Please design the tread for the driven wheel of an indoor transport robot. The axle stands 100 mm above the floor.

The steel hub's rim is 185 mm across and 60 mm wide. It has two ring grooves, 8 mm wide and 2 mm deep, centred 17 mm either side of the middle, and twelve round dimples on the middle line, 10 mm across and 3 mm deep. The rim comes blasted and primed. The well round the wheel is 72 mm wide.

One wheel carries up to 4.2 kN at 1.5 m/s and passes 120 Nm at peak, forward and backward, with sideways scrub when the robot turns on the spot. The floor is dry, dusty concrete and must not be damaged. Yearly need: 600.

The tread has to grip, spare the floor and never creep on its rim. Polyurethane of 92 Shore A does this at 4.2 kN. It is filled onto the hot, primed hub and cured in the mould, so it bonds and runs into every groove and dimple.

The axle height gives a 200 mm diameter, which leaves 7.5 mm of tread over the rim. At 120 Nm the bond sees 1,300 N, nearly all of it under the patch that touches the floor. At 4.2 kN this patch is roughly 900 mm², which makes about 1.4 MPa; a sound bond on blasted, primed steel bears several times that. The grooves also lock the tread against scrub, and the dimples against turning, should the bond weaken.

The surface falls 0.6 mm from the middle to each side. The mould parts at that crown, and the fall lets both halves come off. The outer edges are rounded at 4 mm.

The part in OpenSCAD (millimetres):

```openscad
/* Tyre. Slightly crowned, so that it leaves its mould both ways; it fills the rim's grooves and dimples. */

$fn = 192;

WHEEL_R = 100;
WHEEL_W = 60;
RIM_R = 92.5;
// wide, deep: they key the tread
RIM_GROOVE = [8, 2];
RIM_GROOVE_AT = 17;
RIM_DIMPLE = [10, 3];
RIM_DIMPLES = 12;

CROWN = 0.6;
SHOULDER_R = 4;
SHOULDER_STEPS = 10;
eps = 1;  // how far the studs reach into the tread

RIM_LINE = [
    for (s = [-1, 1])
        let (a = s * RIM_GROOVE_AT - RIM_GROOVE[0] / 2, b = s * RIM_GROOVE_AT + RIM_GROOVE[0] / 2)
            each [[RIM_R, a], [RIM_R - RIM_GROOVE[1], a], [RIM_R - RIM_GROOVE[1], b], [RIM_R, b]]
];

// The upper shoulder, from the side face to the crowned tread
slope = atan(CROWN / (WHEEL_W / 2));
shoulder_z = WHEEL_W / 2 - SHOULDER_R;
shoulder_x = WHEEL_R - SHOULDER_R / cos(slope) - shoulder_z * tan(slope);
SHOULDER = [
    for (i = [0 : SHOULDER_STEPS])
        let (a = 90 + (slope - 90) * i / SHOULDER_STEPS)
            [shoulder_x + SHOULDER_R * cos(a), shoulder_z + SHOULDER_R * sin(a)]
];

module section() {
    polygon([
        [RIM_R, -WHEEL_W / 2],
        each RIM_LINE,
        [RIM_R, WHEEL_W / 2],
        each SHOULDER,
        [WHEEL_R, 0],
        for (i = [SHOULDER_STEPS : -1 : 0]) [SHOULDER[i][0], -SHOULDER[i][1]]
    ]);
}

module dimple_studs() {
    for (k = [0 : RIM_DIMPLES - 1])
        rotate([0, 0, k * 360 / RIM_DIMPLES])
            translate([RIM_R - RIM_DIMPLE[1], 0, 0])
                rotate([0, 90, 0])
                    cylinder(d = RIM_DIMPLE[0], h = RIM_DIMPLE[1] + eps, $fn = 96);
}

union() {
    rotate_extrude() section();
    dimple_studs();
}
```
